Cables, air tubes and an exhaust hose run from back to front under a machine's deck and need something to be tied to, wherever a bundle happens to turn off. Three supports do this, 195 and 45 mm to the left of the machine's middle and 140 to the right, which makes 120 a year. Each spans the 631.5 mm between two rails 50 mm high, which lie directly under the deck, with its middle 41 mm below the deck's underside. Ties must go all the way round it, and nothing on it may chafe a cable. All the machine's wiring is estimated at 3 kg; take the whole 30 N at the middle of one support.

A round bar takes a cable tie at any point of its length and has no edge that could cut a sheath, so no holes or brackets need to be planned. It is S235, sawn to 631.5 mm and welded to the rails at both ends.

The diameter is 10 mm. With 30 N in the middle and the ends taken as free to tilt, the moment is 30 x 631.5 / 4 = 4700 N·mm, which gives 48 MPa on 98 mm³. A 6 mm bar would reach 223 MPa, which leaves almost nothing to the yield point of 235.

Between the bar and the deck 36 mm remain, enough to pass a tie over it and to lay a bundle on top.

The part in build123d (millimetres):

```python
"""Deck bar."""

from build123d import *

BACK = (0, 1, 0)
CENTRE = [(0, 0)]
BAR_D = 10
DEPTH = 760
SHEET = 1.5
FRAME_FRONT = 27
FRAME_BACK = DEPTH - SHEET
FRAME_DEPTH = FRAME_BACK - FRAME_FRONT
TUBE = 50


def plane_at(way, level):
    return Plane.YZ.offset(level) if way[0] else Plane.XZ.offset(-level) if way[1] else Plane.XY.offset(level)


def boss(way, level, points, d, length, mode=Mode.ADD):
    with BuildSketch(plane_at(way, level)) as sketch:
        with Locations(*points):
            Circle(d / 2)
    extrude(sketch.sketch, amount=length, dir=way, mode=mode)


with BuildPart() as part:
    boss(BACK, TUBE - FRAME_DEPTH / 2, CENTRE, BAR_D, FRAME_DEPTH - 2 * TUBE)

result = part.part
```
